The tail of a small motor sticks out of a robot's wrist and carries a delicate encoder. It wants a cover.

Take the origin on the wrist's tilt axis, with y forward. The wrist body ends in a flat rear face at y = −27, about 46 wide and 50 high with rounded corners. Halfway up, the ends of the tilt barrel widen it to 56 over a height of about 17. It has two M3 threads, 7 deep, on the vertical centre line at 21 above and below the middle. The encoder is round, 19 across, and reaches back to y = −46.5 on the centre line.

The wrist swings ±120° in a fork 60 wide that is free to 70 behind the tilt axis, so the cover must pass it at every angle. Expect dust and the odd knock, no real load. The screws should be reachable from behind. It is on show, in the arm's colour. Output is 200 a year.

A hollow cap with a 2.5 mm wall is enough against dust and knocks. Sintered PA12 needs no tool at this volume and takes the arm's paint.

The open end is 46 × 50 with 9 mm corners and continues the body's outline, except halfway up, where the barrel's ends stand out 5 mm on each side. From there the cap runs back to y = −62 with 2° of taper, and its rear edges are rounded by 5. The cap passes the fork, which is free to 70: its farthest point lies 65 mm from the tilt axis. Sharp edges would reach 66.4 and pass too, so the rounding only adds a little room. The encoder ends 13 mm before the inside of the rear wall.

The screws sit close to the upper and lower edges, so each gets a notch 6.5 wide, open to the rear and the outside. Its floor is 2.5 thick, and an M3 × 8 still has 5.5 mm in the thread. The notch walls stay more than 6 mm from the encoder.

CAD program (build123d, mm):

```python
"""Motor cap. Covers the encoder of motor 6."""

from itertools import count
from build123d import *

CLEAR = {2.5: 2.9, 3: 3.4, 4: 4.5, 5: 5.5, 6: 6.6, 8: 9, 10: 12}
SINK = {3: 6.5, 4: 8, 5: 10, 6: 11, 8: 15}  # counterbores for ISO 4762 heads
MIDDLE = [(0, 0)]


def row(count, pitch, middle=0):
    return [middle + pitch * (k - (count - 1) / 2) for k in range(count)]


def grid(us, vs):
    return [(u, v) for u in us for v in vs]


SHELL = 2.5  # wall of the plastic covers
TILT_Y = (-27, 33)
TILT_BODY = (46, 50, 9)
TAIL_Y, TAIL_SCREWS = -62, grid([0], row(2, 42))
CUT = Mode.SUBTRACT
STANDING = (Align.CENTER, Align.CENTER, Align.MIN)


def spot(axis, w, u=0, v=0):
    return {"X": (w, u, v), "Y": (u, w, v), "Z": (u, v, w)}[axis]


def facing(way, w, u=0, v=0, turn=0):
    """A place at w along an axis, whose own z points that way ("+X", "-Y", ...)."""
    axis = way[1]
    return Plane(spot(axis, w, u, v), x_dir=spot(axis, 0, 1), z_dir=spot(axis, int(way[0] + "1"))).location * Rot(0, 0, turn)


def places(way, w, at):
    return [facing(way, w, u, v) for u, v in at]


def across(axis, w):
    return {"X": Plane.YZ.offset(w), "Y": Plane.XZ.offset(-w), "Z": Plane.XY.offset(w)}[axis]


def rod(axis, d, a, b, at=MIDDLE, mode=Mode.ADD):
    with Locations(*places("+" + axis, min(a, b), at)):
        Cylinder(d / 2, abs(b - a), align=STANDING, mode=mode)


def bore(axis, d, a, b, at=MIDDLE):
    rod(axis, d, a, b, at, CUT)


def prism(axis, sketch, a, b, draft=0, mode=Mode.ADD):
    """A sketch extruded from a to b along an axis."""
    way = Vector(spot(axis, b - a)).normalized()
    for face in (across(axis, a) * sketch).faces():
        extrude(face if face.normal_at().dot(way) > 0 else -face, abs(b - a), taper=draft, mode=mode)


def oblong(w, h, r, at=MIDDLE):
    with BuildSketch() as sketch:
        with Locations(*at):
            RectangleRounded(w, h, r)
    return sketch.sketch


w, h, r = TILT_BODY
with BuildPart() as cap:
    prism("Y", oblong(w, h, r), TILT_Y[0], TAIL_Y, 2)
    fillet(cap.edges().group_by(Axis.Y)[0], 5)
    with BuildPart(mode=CUT) as room:
        prism("Y", oblong(w - 2 * SHELL, h - 2 * SHELL, r - SHELL), TILT_Y[0], TAIL_Y + SHELL, 2)
        fillet(room.edges().group_by(Axis.Y)[0], 5 - SHELL)
        prism("Y", oblong(SINK[3] + 4, 16, 5, [(u, v * 1.14) for u, v in TAIL_SCREWS]), TILT_Y[0], TAIL_Y, mode=CUT)
    prism("Y", oblong(SINK[3], 12, 3, [(u, v * 1.14) for u, v in TAIL_SCREWS]), TILT_Y[0] - SHELL, TAIL_Y, mode=CUT)
    bore("Y", CLEAR[3], TILT_Y[0], TAIL_Y, TAIL_SCREWS)

result = cap.part
```
